This yoke ends the sliding half of a steering shaft and carries one side of a universal joint. Its datum is the joint's centre, with Y along the shaft. Two needle cups, 16 mm across and 9 long, lie on Z, their outer rims at 21 mm. The shaft is an unhardened double-D, 19.05 by 14 mm, its flats facing X and its end at 28 mm; it must be fixed for good. A rubber boot begins at 47.5 mm. The opposite yoke's ears sweep a 25.7 mm radius, and the joint must turn right round at 30°. It carries 100 N m, and 300 N m once, under a car in all weathers. Plan for 20,000 a year.

The joint to the shaft settles the material: a press fit alone could work loose, so the yoke is also welded, and it is cast in a low-carbon steel that allows this after preheating. Investment casting gives the fork and collar in one piece.

- **Seat:** broached to 19 by 13.95 mm, 0.05 mm tight on the shaft.
- **Welds:** one at each end of the seat. The outer runs in a bevel at the collar's mouth, at 47 mm. The inner fills the step, up to 2.4 mm deep, between the shaft's end and the fork's floor.
- **Floor:** crowned, reaching 26 mm at its middle and falling away to the sides, which clears the other yoke's sweep.
- **Collar:** 24.5 mm across, flared into the fork. It keeps the outer weld's heat away from the reamed ears.
- **Ears:** 26 mm across, bored 15.97 mm for a 0.03 mm press. Four stakes lock each cup, which the soft steel allows.

CAD program (FreeCAD, mm):

```python
"""Shaft yoke."""

import FreeCAD as App
import Part
from FreeCAD import Vector
from math import hypot

SHAFT_SEAT = (19, 13.95)
EAR_D = 26
EAR_OUT = 22.5
ARM_W = 25
ARM_IN = 15
ARM_OUT = 21.5
EDGE_R = 1
EAR_IN, BOSS_D, RELIEF_AT, TIP_IN = 13.5, 20, 4, 17  # a boss in each ear backs the needles; its tip slopes to let the cross in
CUP_SEAT, RECESS_D, RECESS_DEPTH, STAKES, STAKE_W, STAKE_REACH = 15.97, 19, 0.8, 4, 4, 0.8  # seat and stakes
SHAFT_ROOT, COLLAR_D, COLLAR_END, FLARE_R, BEAD_W, BEAD_H = 30, 24.5, 47, 3.5, 4.5, 0.5
CROWN_AT = 26
CROWN_R = 21.5
CUP_END = 21

ORIGIN = Vector(0, 0, 0)
Y = Vector(0, 1, 0)
Z = Vector(0, 0, 1)


def prism(points, direction):
    return Part.Face(Part.makePolygon(points + points[:1])).extrude(direction)


def ears():
    r = EAR_D / 2
    relief = prism(
        [Vector(-r, -RELIEF_AT, EAR_IN), Vector(-r, -r, TIP_IN), Vector(-r, -r, EAR_IN)],
        Vector(2 * r, 0, 0),
    )
    outline = [(0, EAR_IN), (BOSS_D / 2, EAR_IN), (r, ARM_IN), (r, EAR_OUT - 0.5), (r - 0.5, EAR_OUT), (0, EAR_OUT), (0, EAR_IN)]
    profile = Part.Face(Part.makePolygon([Vector(x, 0, z) for x, z in outline]))
    ear = profile.revolve(ORIGIN, Z, 360).cut(relief)
    return [ear, ear.mirror(ORIGIN, Z)]


def fork(root, knee, heel, inner_r, outer_r):
    """Two arms with their ears; the back leans in from the knee to the heel.
    The shaft's fork has a collar and a crowned floor."""
    outline = [(0, -ARM_OUT), (knee, -ARM_OUT), (heel, -7), (heel, 7), (knee, ARM_OUT), (0, ARM_OUT)]
    side = prism([Vector(-ARM_W, y, z) for y, z in outline], Vector(2 * ARM_W, 0, 0))
    corners = [e for e in side.Edges if abs(e.CenterOfMass.x) < 0.01 and e.CenterOfMass.y > 0.01]
    side = side.makeFillet(outer_r, corners)

    base = Vector(0, root + CROWN_R, -ARM_IN)
    crown = Part.makeCylinder(CROWN_R + 2 * root, 2 * ARM_IN, base).cut(
        Part.makeCylinder(CROWN_R, 2 * ARM_IN, base)
    )
    rims = [e for e in crown.Edges if isinstance(e.Curve, Part.Circle) and abs(e.Curve.Radius - CROWN_R) < 0.01]
    crown = crown.makeFillet(inner_r, rims)

    collar = Part.makeCylinder(COLLAR_D / 2, COLLAR_END - knee, Vector(0, knee, 0), Y)

    def at_collar_foot(edge):
        return knee + 1 < edge.CenterOfMass.y < heel + 1 and all(
            hypot(v.X, v.Z) < COLLAR_D / 2 + 0.01 for v in edge.Vertexes
        )

    arms = side.cut(crown).removeSplitter().fuse(collar).removeSplitter()
    arms = arms.makeFillet(FLARE_R, [e for e in arms.Edges if at_collar_foot(e)])

    width = Part.makeBox(ARM_W, 2 * heel, 2 * EAR_OUT, Vector(-ARM_W / 2, 0, -EAR_OUT))
    arms = arms.common(width).removeSplitter()
    flanks = [f for f in arms.Faces if abs(abs(f.CenterOfMass.x) - ARM_W / 2) < 0.0001]
    edges = [e for f in flanks for e in f.Edges if e.CenterOfMass.y > 0.001]
    return arms.makeFillet(EDGE_R, edges).fuse(ears()).removeSplitter()


def seat_cups(yoke):
    """Bores both ears of the yoke in hand. Each stake is pushed over the cup's rim from a dent beside it."""
    floor = EAR_OUT - RECESS_DEPTH
    height = floor - CUP_END
    recess = Part.makeCylinder(RECESS_D / 2, RECESS_DEPTH, Vector(0, 0, floor))
    bore = Part.makeCylinder(CUP_SEAT / 2, EAR_OUT).fuse(recess)
    stake = Part.makeBox(
        2 * STAKE_REACH, STAKE_W, height,
        Vector(CUP_SEAT / 2 - STAKE_REACH, -STAKE_W / 2, CUP_END),
    )
    dent = Part.makeBox(
        height, STAKE_W, STAKE_REACH,
        Vector(CUP_SEAT / 2 + 0.8 * height, -STAKE_W / 2, floor - STAKE_REACH),
    )

    def around_both_ears(shape):
        angles = [(180 + 360 * i) / STAKES for i in range(STAKES)]
        return [s.rotated(ORIGIN, Z, a) for s in (shape, shape.mirror(ORIGIN, Z)) for a in angles]

    return (
        yoke.cut([bore, bore.mirror(ORIGIN, Z)])
        .fuse(around_both_ears(stake))
        .removeSplitter()
        .cut(around_both_ears(dent))
        .removeSplitter()
    )


def shaft_casting():
    back, r = SHAFT_ROOT + ARM_OUT - ARM_IN, COLLAR_D / 2
    low, high = Vector(r, COLLAR_END - BEAD_W, 0), Vector(r, COLLAR_END, 0)
    flat = Part.makePolygon([low, Vector(0, COLLAR_END - BEAD_W, 0), Vector(0, COLLAR_END, 0), high])
    bulge = Part.Arc(high, Vector(r + BEAD_H, COLLAR_END - BEAD_W / 2, 0), low).toShape()
    bead = Part.Face(Part.Wire(flat.Edges + [bulge])).revolve(ORIGIN, Y, 360)
    mouth = Part.makeCone(
        SHAFT_SEAT[0] / 2 - 3.5,
        SHAFT_SEAT[0] / 2 + 0.5,
        4,
        Vector(0, COLLAR_END - 4, 0),
        Y,
    )
    return (
        bead.fuse(fork(CROWN_AT, knee=back - 1, heel=back + 2, inner_r=8, outer_r=12))
        .removeSplitter()
        .cut(mouth)
    )


double_d = Part.makeBox(
    SHAFT_SEAT[1], COLLAR_END, 2 * SHAFT_SEAT[0],
    Vector(-SHAFT_SEAT[1] / 2, 0, -SHAFT_SEAT[0]),
)
shaft_seat = Part.makeCylinder(SHAFT_SEAT[0] / 2, COLLAR_END, ORIGIN, Y).common(double_d)

result = seat_cups(shaft_casting().cut(shaft_seat))
Part.show(result)
```
